Needed: 500 nuts a year that clamp a bearing pair on a ball screw and never work loose, though the screw reverses all day at up to 600 rpm.

The journal has an M6 x 0.75 thread. Take the face of the spacer that the nut presses on as zero. A flexible coupling, turning with the screw, starts at 4.5 mm. The chamber round the nut is 16.2 mm in diameter. It is open along the axis for a socket of up to 14.5 mm outside while the coupling is off, and has a side window for a small key.

Tightening torque is 1.2 N m, for about 1,000 N of clamp load; the drive adds up to 300 N. The journal's thread must survive later bearing changes. The air carries some oil mist.

The chamber lets in a 14.5 mm socket, which is the outside of a common 10 mm one, so the nut is turned from 10 mm hexagon bar. Stainless 303 cuts easily and needs no coating in the thread.

The length is 4 mm, which leaves 0.5 mm to the coupling and gives about five threads at 0.75 pitch for 1,300 N. Thread and clamping face are cut in one chucking, so the face is square to the thread and doesn't bend the screw.

Against loosening, an M2 cross hole at half length takes a set screw, reached through the side window. The screw has a brass tip, which grips the journal's thread without marking it. The wall under a flat is (10 - 6) / 2 = 2 mm, enough for a few turns of M2. The corners are chamfered by 0.8 mm at both ends.

The part in CadQuery (millimetres):

```python
"""Lock nut. M6 x 0.75 with a set screw. A 10 mm socket, 14.5 across, reaches it through the coupling chamber."""

import math

import cadquery as cq

RING_EDGE = 0.2
FIXED_BEARING = (6, 15, 5)  # angular contact, a pair
LOCK_L = 4
LOCK_FLATS = 10
LOCK_EDGE = 0.8
LOCK_D = LOCK_FLATS + 2 * LOCK_EDGE

hexagon = cq.Workplane("XY").polygon(6, LOCK_FLATS / math.cos(math.pi / 6)).extrude(LOCK_L)
set_screw = cq.Workplane("XZ", origin=(0, 0, LOCK_L / 2)).circle(2 / 2).extrude(-LOCK_D)

nut = (
    cq.Workplane("XY")
    .circle(LOCK_D / 2)
    .extrude(LOCK_L)
    .edges("%CIRCLE")
    .chamfer(LOCK_EDGE)
    .faces(">Z")
    .workplane()
    .hole(FIXED_BEARING[0])
    .faces("<Z")
    .edges(cq.selectors.RadiusNthSelector(0))
    .chamfer(RING_EDGE)
    .intersect(hexagon)
    .cut(set_screw)
)

result = nut
```
